The post carries the rear end of a lapped reference plate, whose exact height is set with gauge blocks during assembly and then has to stay.

Datum: the flat plane of the plates' left edges, the line of the dowels, and the platform (z 0); y back, in mm.
- Reference plate: 3 mm dowel at z 12.75; M3 threads at y ±6, same height. It needs 0.15 of height setting each way.
- Upper plate: 3 mm dowel at z 182.8. Both dowels stand 3.5 proud.
- Block below the upper plate: M3 threads at y ±6, z 104 and 162.
- The fixture also stands upside down, on the plane z 197. The post may touch neither plane.
- Nothing may project more than 4 outward, the line of the fixture's feet.
- A 200 mm wafer, centred 58 inward and 96.9 forward, needs 3 free.
- Load 50 N along the post; 40 a year.

Only 4 mm of thickness is allowed, heads included, so I mill the post from thin 6061-T6 plate. Low-head M3 screws sit in counterbores 2 mm deep and clamp on the other 2 mm.

The upper dowel has a round hole and fixes the post. The lower one has an upright slot, and the screw holes are 3.4 mm, so the reference plate can move about 0.2 mm each way before the foot screws are tightened. Countersunk screws would pull it back to centre. After that, friction holds it: 2 × 1,500 N × 0.15 = 450 N against 50 N.

The post is 28.5 mm wide, with its front edge 11 mm ahead of the dowels. That leaves the wafer 3.6 mm; 2 mm further forward would leave only 2 mm. At 196 mm long it stops 0.5 mm short of both standing planes. The rear edge has a shallow round notch.

The part in build123d (millimetres):

```python
"""Left rear post. The origin is the middle of the inner face's front edge."""

from build123d import *

CLEAR = {2: 2.4, 3: 3.4, 4: 4.5}
CBORE = {2: 4.4, 3: 6, 4: 8}
DOWEL_D = 3
SLIP = 0.03
SLOT_PLAY = 0.5  # between the slot's end centres, so that the lower dowel can move up and down with the reference plate
LOW_HEAD = {3: 2, 4: 2.8}  # DIN 7984
RAIL_W = 4
RAIL_H = 9.5
REF_T = 6.5
REF_HEIGHT = 181.04
REF_Z = RAIL_H + REF_T
HEIGHT = REF_Z + REF_HEIGHT
SENSOR_T = 9.5
SENSOR_Z = HEIGHT - RAIL_H - SENSOR_T
POST_Y, POST_W, POST_H = 187.5, 28.5, 196
POST_DOWEL_Y, POST_SCREW_PITCH = 198.5, 12
POST_SCREWS = [(POST_DOWEL_Y + s * POST_SCREW_PITCH / 2, z) for z in (REF_Z - REF_T / 2, 104, 162) for s in (-1, 1)]
POST_DOWELS = [(POST_DOWEL_Y, REF_Z - REF_T / 2), (POST_DOWEL_Y, SENSOR_Z + SENSOR_T / 2)]
POST_NOTCH_Z, POST_NOTCH_R, POST_NOTCH_DEPTH = 94, 8, 4  # in the rear edge
UP = (0, 0, 1)
RIGHT = (1, 0, 0)


def facing(points, way):
    return [Location(Plane(p, z_dir=way)) for p in points]


def slots(places, pin_d, plane=Plane.XY):
    with BuildSketch(plane) as sketch:
        with Locations(*places):
            SlotCenterToCenter(SLOT_PLAY, pin_d + SLIP)
    return sketch.sketch


def on_post(points, x=0):
    return [(x, y - POST_Y, z - HEIGHT / 2) for y, z in points]


def post_outline():
    with BuildSketch(Plane.YZ) as sketch:
        Rectangle(POST_W, POST_H, align=(Align.MIN, Align.CENTER))
        with Locations((POST_W + POST_NOTCH_R - POST_NOTCH_DEPTH, POST_NOTCH_Z - HEIGHT / 2)):
            Circle(POST_NOTCH_R, mode=Mode.SUBTRACT)
    return sketch.sketch


def post_slot():
    return slots([(0, 0)], DOWEL_D, Plane(on_post(POST_DOWELS)[0], x_dir=UP, z_dir=RIGHT))


side = -1

with BuildPart() as post:
    extrude(post_outline(), RAIL_W, dir=(side, 0, 0))
    with Locations(*facing(on_post(POST_SCREWS, side * RAIL_W), (side, 0, 0))):
        CounterBoreHole(CLEAR[3] / 2, CBORE[3] / 2, LOW_HEAD[3])
    extrude(post_slot(), RAIL_W, both=True, mode=Mode.SUBTRACT)
    with Locations(*facing(on_post(POST_DOWELS[1:]), (side, 0, 0))):
        Hole((DOWEL_D + SLIP) / 2)

result = post.part
```
